Background: the head closes the rear end of a 25 mm air cylinder and hangs it in a gimbal. Distances run from the gimbal's cross pin along the cylinder.
- Gimbal yoke: 22 mm between its cheeks, which reach 12 mm round the pin. The cylinder tilts from 52° to 88° off the yoke's axis.
- Pin: 8 mm, in two plastic bushes of 10 mm outside, with 1 mm flanges against the cheeks.
- Barrel: starts at 57 mm; 25 mm bore, M27 × 1 inside its mouth. It must seal.
- A 4 mm bracket plate is clamped ahead of the barrel and set square by a 3 mm dowel, 12 mm off centre both ways.
- Ports: G1/8 for the feed hose; M5 for a pressure sensor, 8 mm across, on the opposite side. A 4 mm hose from the bracket plate runs down the middle of that side, 24 mm from the cylinder's axis.
- A rubber bumper with a 15 mm hole is glued to the inner end.
- Load: 8 bar; 3 kN pull at worst.
- Eight a year.

Three jobs follow one another along the axis: eye, port block and spigot. All are cut from one block of 6061-T6; eye and square are milled, the spigot is turned.

The eye is 19.8 mm wide, which leaves 0.1 mm beside each bush flange. It ends in a 12 mm radius, and a 16 mm neck joins it to the port block. The eye is weakest beside the bushes, where 3 kN gives 3,000 / ((24 − 10) × 19.8) = 11 MPa.

A 30 mm square begins 28 mm from the pin, clear of the cheeks, and gives flat faces for both ports. A 14 mm passage from the spigot's tip meets them and stays inside the bumper's 15 mm hole. The M5 port stands 7.5 mm off centre, which leaves 7.5 − 4 − 2 = 1.5 mm between sensor and hose.

The spigot carries an O-ring groove near its tip, then the M27 × 1 thread. Behind the thread a plain 27 mm seat centres the bracket plate, which the barrel clamps against the square. The dowel's hole is in that same face.

The thread ends in a groove 2 mm wide and 25.5 mm in diameter, from 55 to 57 mm. Without it, the thread's run-out would lie in the barrel's mouth and stop the barrel short of the plate, which would stay loose. The other 2 mm of the seat still centre the plate.

The model, in FreeCAD:

```python
"""Cylinder head."""

import math

import FreeCAD as App
import Part
from FreeCAD import Vector

PIN_D = 8
BUSH_FLANGE_T, END_PLAY = 1, 0.1
PIN_SEAT_D = 10
DOWEL_D = 3
DOWEL_L = 10
YOKE_GAP = 22
BORE_D = 25
BARREL_THREAD = 27
EYE_R, EYE_NECK = 12, 16
HEAD_W, HEAD_FROM, HEAD_TO = 30, 28, 53
HEAD_PASSAGE_D, HEAD_PORT_Z, HEAD_SENSOR_Y = 14, (HEAD_FROM + HEAD_TO) / 2, 7.5
LINE_BRACKET_T = 4
LINE_DOWEL_AT = (12, -12)
SPIGOT_L, SEAL_DEPTH, SEAL_GROOVE_W, SEAL_AT = 13, 1.7, 2.6, 3.2
PISTON_PLAY = 0.1
G18 = 9.73  # ISO 228 G1/8
EYE_W = YOKE_GAP - 2 * (BUSH_FLANGE_T + END_PLAY)
BARREL_FROM = HEAD_TO + LINE_BRACKET_T
COARSE = {3: 0.5, 4: 0.7, 5: 0.8, 6: 1, 8: 1.25}
DRILL_POINT = 0.3  # of the diameter, at 118 degrees
X, Y, Z = Vector(1, 0, 0), Vector(0, 1, 0), Vector(0, 0, 1)


def tap_drill(d):
    return round((d - COARSE[d]) * 20) / 20


def bore(at, along, d, depth, kind="clear", blind=False):
    """The solid that a hole takes away."""
    tool = Part.makeCylinder(d / 2, depth, at, along)
    if blind:
        if kind == "tap":
            depth += 3 * COARSE[d]
            d = tap_drill(d)
            tool = tool.fuse(Part.makeCylinder(d / 2, depth, at, along))
        tool = tool.fuse(Part.makeCone(d / 2, 0, DRILL_POINT * d, at + along * depth, along))
    return tool


def section(*points):
    """Half the section of a turned piece, from (diameter, z) pairs."""
    corners = [Vector(d / 2, 0, z) for d, z in points]
    return Part.Face(Part.makePolygon(corners + corners[:1]))


def dowel_hole(at, along, depth, blind=True, d=DOWEL_D):
    """A blind hole is a little deeper than its dowel goes in."""
    return bore(at, along, d, depth + blind, "ream", blind)


def cross_hole(z, width, d=PIN_D, x=0):
    return bore(Vector(x, width / 2, z), -Y, d, width, "ream")


THREAD_RELIEF = 1.5
SEAT_RELIEF = 2  # between thread and plain seat, so that the barrel reaches the bracket plate
SPIGOT_LAND = 6.5


def spigot(bore_d, thread, tip, way, plain=0.0, length=SPIGOT_L, land_l=SPIGOT_LAND):
    """The end that screws into a barrel: from its tip a land with the O-ring's groove, the thread, and a relief, with or without a plain seat before the shoulder."""
    land, root, last = bore_d - PISTON_PLAY, bore_d - 2 * SEAL_DEPTH, length + plain
    points = [(0, 0), (land - 0.6, 0), (land, 0.3),
              (land, SEAL_AT - SEAL_GROOVE_W / 2), (root, SEAL_AT - SEAL_GROOVE_W / 2),
              (root, SEAL_AT + SEAL_GROOVE_W / 2), (land, SEAL_AT + SEAL_GROOVE_W / 2),
              (land, land_l - 0.5), (thread, land_l)]
    if plain:
        points += [(thread, length), (thread - 1.5, length), (thread - 1.5, length + SEAT_RELIEF),
                   (thread, length + SEAT_RELIEF), (thread, last)]
    else:
        points += [(thread, last - THREAD_RELIEF), (thread - 1.5, last - THREAD_RELIEF), (thread - 1.5, last)]
    return section(*[(d, tip + way * z) for d, z in points + [(0, last)]])


def eye_profile(r=6.5):
    """The eye, its neck and the start of the head, with fillets of radius r at both ends of the neck."""
    def at(x, z):
        return Vector(x, -EYE_W / 2, z)

    neck = EYE_NECK / 2
    # centre of the fillet between eye and neck, and where it meets the eye
    cx = neck + r
    cz = math.sqrt((EYE_R + r) ** 2 - cx ** 2)
    half = math.atan2(cz, cx) / 2
    tx, tz = cx * EYE_R / (EYE_R + r), cz * EYE_R / (EYE_R + r)
    top = HEAD_FROM - r
    diagonal = r * math.sqrt(0.5)

    def side(s):
        """One side, from the eye up to the head."""
        return [
            Part.Arc(at(s * tx, tz), at(s * (cx - r * math.cos(half)), cz - r * math.sin(half)), at(s * neck, cz)),
            Part.LineSegment(at(s * neck, cz), at(s * neck, top)),
            Part.Arc(at(s * neck, top), at(s * (cx - diagonal), top + diagonal), at(s * cx, HEAD_FROM)),
            Part.LineSegment(at(s * cx, HEAD_FROM), at(s * HEAD_W / 2, HEAD_FROM)),
            Part.LineSegment(at(s * HEAD_W / 2, HEAD_FROM), at(s * HEAD_W / 2, HEAD_FROM + 1)),
        ]

    bottom = Part.Arc(at(-tx, tz), at(0, -EYE_R), at(tx, tz))
    lid = Part.LineSegment(at(HEAD_W / 2, HEAD_FROM + 1), at(-HEAD_W / 2, HEAD_FROM + 1))
    curves = [bottom, *side(1), lid, *reversed(side(-1))]
    return Part.Face(Part.Wire([c.toShape() for c in curves]))


HEAD_TIP = BARREL_FROM + SPIGOT_L
HEAD_PASSAGE = bore(Vector(0, 0, HEAD_TIP), -Z, HEAD_PASSAGE_D, HEAD_TIP - HEAD_PORT_Z + 7, "clear", True)
HEAD_EYE_HOLE = cross_hole(0, EYE_W, PIN_SEAT_D)
HEAD_PORTS = [bore(Vector(-HEAD_W / 2, 0, HEAD_PORT_Z), X, G18, 11, "tap"),
              bore(Vector(HEAD_W / 2, HEAD_SENSOR_Y, HEAD_PORT_Z), -X, 5, 12.5, "tap", True)]
HEAD_DOWEL_HOLE = dowel_hole(Vector(*LINE_DOWEL_AT, HEAD_TO), -Z, DOWEL_L - LINE_BRACKET_T)

eye = eye_profile().extrude(Vector(0, EYE_W, 0))
block = Part.makeBox(HEAD_W, HEAD_W, HEAD_TO - HEAD_FROM, Vector(-HEAD_W / 2, -HEAD_W / 2, HEAD_FROM))
head = eye.fuse(block).removeSplitter()
turned = spigot(BORE_D, BARREL_THREAD, HEAD_TIP, -1, LINE_BRACKET_T).revolve(Vector(0, 0, 0), Z, 360)
head = head.fuse(turned).removeSplitter()
for hole in [HEAD_PASSAGE, HEAD_EYE_HOLE, *HEAD_PORTS, HEAD_DOWEL_HOLE]:
    head = head.cut(hole)

result = head.removeSplitter()
Part.show(result)
```
